A housing must join a vacuum pump to its motor and line up their shafts without shims. Measure x from the pump's end plate toward the motor, y and z from the shaft's axis.

- Pump, x 0: boss 89.9 x 18 mm; four M10 threads on a 150 mm circle, at 45°. An M8 screw head, 8 mm high, stands at z 103.
- Motor, x 155: IEC 132 B5, spigot 230 x 4 mm, four M12 on 265 mm, at 45°; 49 kg, 90 N m at starting.
- Inside: coupling 65 mm across; fan 206 mm, x 85 to 152, drawing from the pump's side.
- Outside: a bulkhead at x 75 parts intake from outlet air.
- Rubber mount, M10: x 106, y 88, z -170.
- Eyebolt M16: x 17, z 170; it lifts the whole pump, 201 kg.

Hands can reach the intake side, so ISO 13857 applies. Make 400 a year; a foundry is near, metal moulds are not affordable.

Alignment has to come from the part itself, so I chose a stiff bell of sand-cast grey iron with two turned registers: 90 mm for the pump's boss and 230.1 mm for the motor's spigot. Nothing is left to shim.

The walls are 9 mm thick. The neck is 192 mm across and widens to a 248 mm drum, which clears the fan. Six slots on each side of the neck and shoulder let air in, and eight on each side of the drum let it out beyond the bulkhead. All face sideways, so they are cast and need no milling.

The eyebolt's boss stands on a 24 mm post with a cross rib. The post begins 5 mm from the joint, so a 16 mm pocket makes room for the pump's screw head. Beside that pocket the post alone would carry 201 kg x 9.81 / 402 mm² = 4.9 N/mm².

One point is open. The intake slots are 10 mm wide and end 19 mm from the fan, where 80 mm is asked. They need a mesh or narrower slots before release.

The model, in CadQuery:

```python
"""Coupling housing. Grey iron bell round coupling and fan, with the IEC 132 B5 face, the lifting boss and a foot.

The shaft's axis is the x axis. The joint with the pump's end plate, x 0 in the brief, lies at x = 244 here."""

import cadquery as cq
from math import atan2, cos, degrees, radians, sin, tan

DRAFT = 1
CAST_R = 3
STOCK = 4
CORE_PRINT = 40
DRILL_POINT, RUN_OUT = 140, 3  # a blind thread is drilled so many pitches deeper
EDGE_BREAK = 0.5
REGISTER_PLAY = 0.1
CLEAR = {3: 3.4, 4: 4.5, 5: 5.5, 6: 6.6, 8: 9, 10: 11, 12: 14.5}
M10 = (10, 1.5)
M12 = (12, 1.75)
M16 = (16, 2)
AXIS_Z = 210
BORE_D = 200
ROTOR_D = 172
TOP_GAP = 0.1
ECC = (BORE_D - ROTOR_D) / 2 - TOP_GAP
CYL_X0, CYL_L = -6, 224
CYL_X1 = CYL_X0 + CYL_L
CYL_BOLT_R = 117
PLATE_T = 26
PLATE_BOSS_D = 90
BEARING_W = 22
BEARING_AT = 4
SLEEVE_L = 20
SLEEVE_AT = BEARING_AT + BEARING_W
HUB_L = 35
HUB_AT = SLEEVE_AT + SLEEVE_L
COUPLING_GAP = 20
HOUSING_X = CYL_X1 + PLATE_T
HOUSING_WEB = 16
HOUSING_BOLT_R = 75
CORNERS = (45, 135, 225, 315)
BELL_RS, BELL_KNEES, DRUM_TAPER = (96, 124), (290, 317), 1  # neck and drum, and where they meet the shoulder
BELL_WALL, SPIGOT_DEPTH, HOUSING_FACE_D = 9, 6, 200
HEAD_RELIEF = (16, 9)  # diameter and depth, for the head of the end plate's top screw
BELL_VENT_X, BELL_VENT_W, BELL_VENT_ZS = (274, 310), 10, [19 * (k - 2.5) for k in range(6)]  # air in
RING_VENT_XS, RING_VENT_W, RING_VENT_ZS = [330 + 13 * k for k in range(4)], 7, [(-86, -6), (6, 98)]  # air out
MOTOR_SHAFT_L = 80
MOTOR_X = CYL_X1 + HUB_AT + HUB_L + COUPLING_GAP + MOTOR_SHAFT_L
FLANGE_D = 300
SPIGOT_D = 230
FLANGE_PCD = 265
EYE_X = 261
EYE_Z = 170
EYE_BOSS_D = 46
EYE_POST_D, EYE_FLARE_Z, EYE_RIB_T, EYE_RIB_HALVES, EYE_RIB_Z = 24, (120, 138), 10, (64, 27), 60
TANK_L = 640
MOUNT_H = 40
FOOT_Z = MOUNT_H - AXIS_Z
FOOT_T, FOOT_HALF, LEG_Z = 24, 28, (FOOT_Z + 4, -60)
HOUSING_LEG_T = 16
HOUSING_LEG_Y = -10
HOUSING_TOE_Y = -20
HOUSING_FOOT = (350, 88)


def around(r, angle, z=0):
    """y and z at a radius and angle from an axis at height z."""
    return r * sin(radians(angle)), z + r * cos(radians(angle))


def cut_at(part, tool, points, way):
    """Cuts an upright tool at each point, turned to point along way."""
    places = [cq.Location(cq.Plane(p, normal=way)) for p in points]
    return part.cut(cq.Workplane().newObject([tool.val().moved(place) for place in places]))


def holes(part, points, way, d, depth):
    return cut_at(part, cq.Workplane("XY").circle(d / 2).extrude(depth), points, way)


def tapped(part, points, way, thread, depth):
    """Cuts threaded holes as the tools leave them, with the drill's run-out and point."""
    d, pitch = thread
    drill_r = round(d - pitch, 1) / 2
    drill_depth = depth + RUN_OUT * pitch
    tip_depth = drill_depth + drill_r / tan(radians(DRILL_POINT / 2))
    tool = (
        cq.Workplane("XZ")
        .polyline([(0, 0), (d / 2, 0), (d / 2, depth), (drill_r, depth), (drill_r, drill_depth), (0, tip_depth)])
        .close()
        .revolve(360, (0, 0), (0, 1))
    )
    return cut_at(part, tool, points, way)


def faced(part, *points):
    """Takes the stock off outer faces, each given by the point where it crosses its axis."""
    for p in points:
        part = holes(part, [p], p, 4 * TANK_L, 5 * STOCK)
    return part


def blended(body, feature, r=CAST_R):
    """Adds a feature and fillets the corner that it makes with the casting."""

    def in_corner(edge):
        middle = cq.Vertex.makeVertex(*edge.positionAt(0.5).toTuple())
        return all(middle.distance(shape.val()) < 0.001 for shape in (body, feature))

    return body.union(feature).edges().filter(in_corner).fillet(r)


def break_sole(part):
    """Chamfers the outline of a foot's machined sole."""
    sole = part.faces("<Z").wires().val()
    inner, outer, clear = (sole.offset2D(k * EDGE_BREAK, "intersection")[0] for k in (-1, 1, 2))
    rise = cq.Vector(0, 0, 2 * EDGE_BREAK)
    waste = cq.Solid.extrudeLinear(clear, [], rise)
    kept = cq.Solid.makeLoft([inner, outer.translate(rise)], True)
    return part.cut(cq.Workplane(obj=waste).cut(cq.Workplane(obj=kept)))


def figure(*corners):
    """A polygon; a third number at a corner is its radius."""
    outline = cq.Sketch().polygon([c[:2] for c in corners + corners[:1]])
    for u, v, r in [c for c in corners if len(c) == 3]:
        outline = outline.vertices(cq.selectors.NearestToPointSelector((u, v, 0))).fillet(r).reset()
    return outline


def drafted(panel, y0, y1, edge=0, angle=DRAFT, true_at=None):
    """Extrudes a panel in x and z with draft, narrowing toward y1, where its edge may be rounded. It has the panel's size at y0, or at true_at.

    A panel is a rectangle with round corners: its edges in x and z, and the radius."""
    u0, u1, v0, v1, r = panel
    grow = 0 if true_at is None else abs(y0 - true_at) * tan(radians(angle))
    outline = cq.Sketch().rect(u1 - u0 + 2 * grow, v1 - v0 + 2 * grow).vertices().fillet(r + grow).reset()
    plane = cq.Plane(((u0 + u1) / 2, y0, (v0 + v1) / 2), (1, 0, 0), (0, y1 - y0, 0))
    prism = cq.Workplane(plane).placeSketch(outline).extrude(abs(y1 - y0), taper=angle)
    if edge:
        prism = prism.faces(">Y" if y1 > y0 else "<Y").edges().fillet(edge)
    return prism


def parted(panel, y0, y1, edge=0):
    """Extrudes a panel in x and z with draft, both ways from a parting at y = 0."""
    return drafted(panel, 0, y0, edge).union(drafted(panel, 0, y1, edge))


def turned_x(*corners):
    """Revolves (x, radius) corners about the x axis."""
    return cq.Workplane("XY").placeSketch(figure(*corners)).revolve(360, (0, 0), (1, 0))


HOUSING_BORE = [(PLATE_BOSS_D / 2 + 1, HOUSING_X), (PLATE_BOSS_D / 2, HOUSING_X + 1), (PLATE_BOSS_D / 2, HOUSING_X + HOUSING_WEB),
                (HOUSING_BOLT_R + 9.5, HOUSING_X + HOUSING_WEB), (HOUSING_BOLT_R + 9.5, MOTOR_X - SPIGOT_DEPTH),
                *[((SPIGOT_D + REGISTER_PLAY) / 2 + lead, MOTOR_X - depth) for lead, depth in ((0, SPIGOT_DEPTH), (0, 0.5), (0.5, 0))]]


def housing_vents():
    """The sand that reaches in to the core from both sides."""
    neck, drum = BELL_RS
    intakes = [((*BELL_VENT_X, z - BELL_VENT_W / 2, z + BELL_VENT_W / 2, 4), neck) for z in BELL_VENT_ZS]
    rings = [((x - RING_VENT_W / 2, x + RING_VENT_W / 2, *zs, 3), drum - BELL_WALL) for x in RING_VENT_XS for zs in RING_VENT_ZS]
    vents = cq.Workplane()
    for panel, true_at in intakes + rings:
        for side in (-1, 1):
            vents = vents.add(drafted(panel, side * (drum + 2), side * neck / 2, angle=1.5, true_at=side * true_at))
    return vents


def eye_rib_outline(x0):
    """The cross rib's outline in y and z. Its round shoulders run on into the lifting boss."""
    (wide, narrow), top, r = EYE_RIB_HALVES, EYE_Z - 5, 4
    slope, crown = atan2(top - EYE_RIB_Z, wide - narrow), atan2(1, narrow)
    setback = r * tan((slope - crown) / 2)
    mid_y = narrow + setback * cos(slope) - r * sin(slope)
    mid_z = top - setback * sin(slope) - r * cos(slope)
    right = [(mid_y + y, z) for y, z in [around(r, a, mid_z) for a in (degrees(slope), 0, -35)]]
    left = [(-y, z) for y, z in right]
    return (
        cq.Workplane("YZ", origin=(x0, 0, 0))
        .moveTo(-wide, EYE_RIB_Z)
        .lineTo(wide, EYE_RIB_Z)
        .lineTo(*right[0])
        .threePointArc(right[1], right[2])
        .lineTo(*left[2])
        .threePointArc(left[1], left[0])
        .close()
    )


def housing_form():
    """The casting's outside, parted at y = 0, with its machining stock."""
    x0, x1, back = HOUSING_X - STOCK - 2, MOTOR_X + STOCK + 2, MOTOR_X - HOUSING_WEB
    (neck, drum), (foot_x, foot_y), post, boss = BELL_RS, HOUSING_FOOT, EYE_POST_D / 2, EYE_BOSS_D / 2
    part = turned_x((x0, 0), (x0, neck), (BELL_KNEES[0], neck, 8), (BELL_KNEES[1], drum - DRUM_TAPER, 15), (back - 2, drum, 4),
                    (back, FLANGE_D / 2, 2), (x1, FLANGE_D / 2), (x1, 0))
    # lifting boss on a post with a cross rib
    rib = parted((EYE_X - EYE_RIB_T / 2, EYE_X + EYE_RIB_T / 2, 0, EYE_Z + STOCK, 2), -neck, neck).intersect(
        eye_rib_outline(x0).extrude(x1 - x0)
    )
    part = blended(part, rib, 5)
    eye_outline = figure((0, EYE_RIB_Z), (post, EYE_RIB_Z), (post, EYE_FLARE_Z[0], 10), (boss, EYE_FLARE_Z[1], 10),
                         (boss, EYE_Z + STOCK), (0, EYE_Z + STOCK + 1))
    eye = cq.Workplane("XZ", origin=(EYE_X, 0, 0)).placeSketch(eye_outline).revolve(360, (0, 0), (0, 1))
    part = blended(part, eye)
    # leg and foot
    leg = parted((foot_x - HOUSING_LEG_T / 2, foot_x + HOUSING_LEG_T / 2, *LEG_Z, 4), HOUSING_LEG_Y, foot_y - HOUSING_LEG_T, edge=3)
    part = blended(part, leg, 5)
    foot = parted((foot_x - FOOT_HALF, foot_x + FOOT_HALF - 4, FOOT_Z - STOCK - 2, FOOT_Z + FOOT_T, 4), HOUSING_TOE_Y, foot_y + FOOT_HALF, edge=3)
    part = blended(part, foot)
    return part.cut(housing_vents())


def housing_core():
    """The room for coupling and fan, with a print at each end"""
    neck, drum = (r - BELL_WALL for r in BELL_RS)
    low, high = (x + 4 for x in BELL_KNEES)
    x0, x1, web, back = HOUSING_X - CORE_PRINT, MOTOR_X + CORE_PRINT, HOUSING_X + HOUSING_WEB + STOCK, MOTOR_X - HOUSING_WEB
    hole, mouth = PLATE_BOSS_D / 2 - STOCK, SPIGOT_D / 2 - STOCK
    return turned_x((x0, 0), (x0, hole), (web, hole), (web, neck, CAST_R), (low, neck, 15), (high, drum - DRUM_TAPER, 8), (back - 3, drum, 5),
                    (back + 5, mouth, 5), (x1, mouth), (x1, 0))


part = housing_form().cut(housing_core())
part = faced(part, (MOTOR_X, 0, 0), (0, 0, EYE_Z), (0, 0, FOOT_Z))
part = holes(part, [(HOUSING_X, 0, 0)], (-1, 0, 0), HOUSING_FACE_D, 2 * STOCK)
part = holes(part, [(HOUSING_X, *around(CYL_BOLT_R, 0, -ECC))], (1, 0, 0), *HEAD_RELIEF)
part = part.cut(turned_x((HOUSING_X, 0), *[(x, r) for r, x in HOUSING_BORE], (MOTOR_X, 0)))

# outlines of the machined faces
part = part.faces(">X").edges(cq.selectors.RadiusNthSelector(-1)).chamfer(EDGE_BREAK)
part = part.faces(">Z").edges().chamfer(EDGE_BREAK)
part = break_sole(part)

# screw holes for pump, motor, eye and foot
part = holes(part, [(HOUSING_X, *around(HOUSING_BOLT_R, a)) for a in CORNERS], (1, 0, 0), CLEAR[10], HOUSING_WEB + 1)
part = tapped(part, [(MOTOR_X, *around(FLANGE_PCD / 2, a)) for a in CORNERS], (-1, 0, 0), M12, HOUSING_WEB + 6)
part = tapped(part, [(EYE_X, 0, EYE_Z)], (0, 0, -1), M16, 30)
part = tapped(part, [(*HOUSING_FOOT, FOOT_Z)], (0, 0, 1), M10, 13)

result = part
```
